Wheel axle for a solar-row cleaning robot, four per machine, 1,200 a year.

Everything is measured from the inboard face of the inner bearing. Two 6002 bearings (15 bore, 9 wide) sit at 0 to 9 and 66 to 75; they are pressed on, and their outer rings float. The wheel's hub has a 16 bore and fills 28 to 47. A loose sleeve, 15.2 bore, fills 47 to 66, and a ring of the same bore 75 to 80. A belt pulley, 15 bore, fills 80 to 101. Hub and pulley have keyways for 5 × 5 × 16 keys.

The inner bearing goes on from its own end, everything else from the pulley's end, and the stack must be clamped from there.

Worst loads: 600 N at the pulley's middle, from two belt runs that pull 340 N each, 58 degrees apart; 156 N on the wheel; 7.6 N·m of torque. Dusty, sometimes wet.

Wet dust would rust plain steel under the bearings, so I turn the axle from 303 stainless, which cuts freely, and passivate it.

The order of fitting sets the steps. A 20 mm shoulder from 9 to 28 stops the inner bearing on one face and the hub on the other. From there the diameter only falls toward the pulley: 15.96 for the hub, 15.01 for the press-fitted bearing, 14.96 for the pulley.

Two lengths are deliberately short. The hub's seat ends at 46.5, so the sleeve bears on the hub and not on the axle. The shaft ends at 100.5, so a washer under an M6 end screw clamps the pulley and the whole stack.

The belt pulls 20 mm outside the outer bearing's middle: 600 × 20 = 12 N·m, about 36 MPa on 15 mm. Two keyseats, 3 deep, are milled on the same side, so one setting serves both.

The model, in build123d:

```python
"""Axle. Origin: the inner bearing's inboard face."""

import math
from build123d import *

PITCH = {3: 0.5, 4: 0.7, 5: 0.8, 6: 1, 8: 1.25}
LEAD_IN = 0.5
INNER_X = 532
OUTER_X = 585
OUTER_T = 6
OUTER_FACE = OUTER_X + OUTER_T
WHEEL_X = 561.5
HUB_WEB = 19
HUB_BORE = 16
SHAFT_D = 15
BEARING_W = 9
SHOULDER_D = 20
INNER_BEARING_X, OUTER_BEARING_X = INNER_X + 1 - BEARING_W, OUTER_FACE - 1
RING_L = 5
SLIP = 0.04
SHAFT_SEAT = SHAFT_D + 0.01
KEY_W = 5
KEY_L = 16
KEY_SINK = 3
PULLEY_X = OUTER_BEARING_X + BEARING_W + RING_L
PULLEY_W = 21
SHAFT_END_X, END_THREAD = PULLEY_X + PULLEY_W - 0.5, 16
CUT = Mode.SUBTRACT


def steps(*rows):
    """Half section of a turned piece: (diameter, from, to) along z."""
    with BuildSketch(Plane.XZ) as half:
        for d, z0, z1 in rows:
            with Locations((0, z0)):
                Rectangle(d / 2, z1 - z0, align=Align.MIN)
    return half.sketch


def rims(builder, d, *zs):
    """The circular edges of that diameter about z, at those heights."""
    return [e for e in builder.edges().filter_by(GeomType.CIRCLE)
            if abs(e.radius - d / 2) < 1e-3 and any((e.arc_center - Vector(0, 0, z)).length < 1e-3 for z in zs)]


def drill_depth(size, depth):
    return depth + 3 * PITCH[size]


def blind_thread(size, depth):
    """A tapped hole down from z = 0, with the tap drill's run-on and point."""
    core, floor = (size - PITCH[size]) / 2, drill_depth(size, depth)
    with BuildPart() as hole:
        with BuildSketch(Plane.XZ):
            Polygon((0, 0), (0, -floor - core * math.tan(math.radians(31))), (core, -floor), (core, -depth), (size / 2, -depth), (size / 2, 0), align=None)
        revolve(axis=Axis.Z)
    return hole.part


def keyseat(d, z):
    """Seat for a 5 x 5 key on the +x side of a shaft along z."""
    with BuildPart() as seat:
        with BuildSketch(Plane.YZ.offset(d / 2 - KEY_SINK)):
            with Locations((0, z)):
                SlotOverall(KEY_L, KEY_W, rotation=90)
        extrude(amount=KEY_W)
    return seat.part


AXLE_L = SHAFT_END_X - INNER_BEARING_X
AXLE_KEYS = ((HUB_BORE, WHEEL_X - INNER_BEARING_X), (SHAFT_D, PULLEY_X + PULLEY_W / 2 - INNER_BEARING_X))

hub, seat = WHEEL_X - HUB_WEB / 2 - INNER_BEARING_X, OUTER_BEARING_X + BEARING_W - INNER_BEARING_X
with BuildPart() as axle:
    revolve(steps((SHAFT_SEAT, 0, seat), (SHOULDER_D, BEARING_W, hub), (HUB_BORE - SLIP, hub, hub + HUB_WEB - 0.5), (SHAFT_D - SLIP, seat, AXLE_L)), Axis.Z)
    chamfer(rims(axle, SHAFT_SEAT, 0) + rims(axle, SHAFT_D - SLIP, AXLE_L), LEAD_IN)
    chamfer(rims(axle, HUB_BORE - SLIP, hub + HUB_WEB - 0.5), 0.3)
    for d, z in AXLE_KEYS:
        add(keyseat(d, z), mode=CUT)
    with Locations((0, 0, AXLE_L)):
        add(blind_thread(6, END_THREAD), mode=CUT)

result = axle.part
```
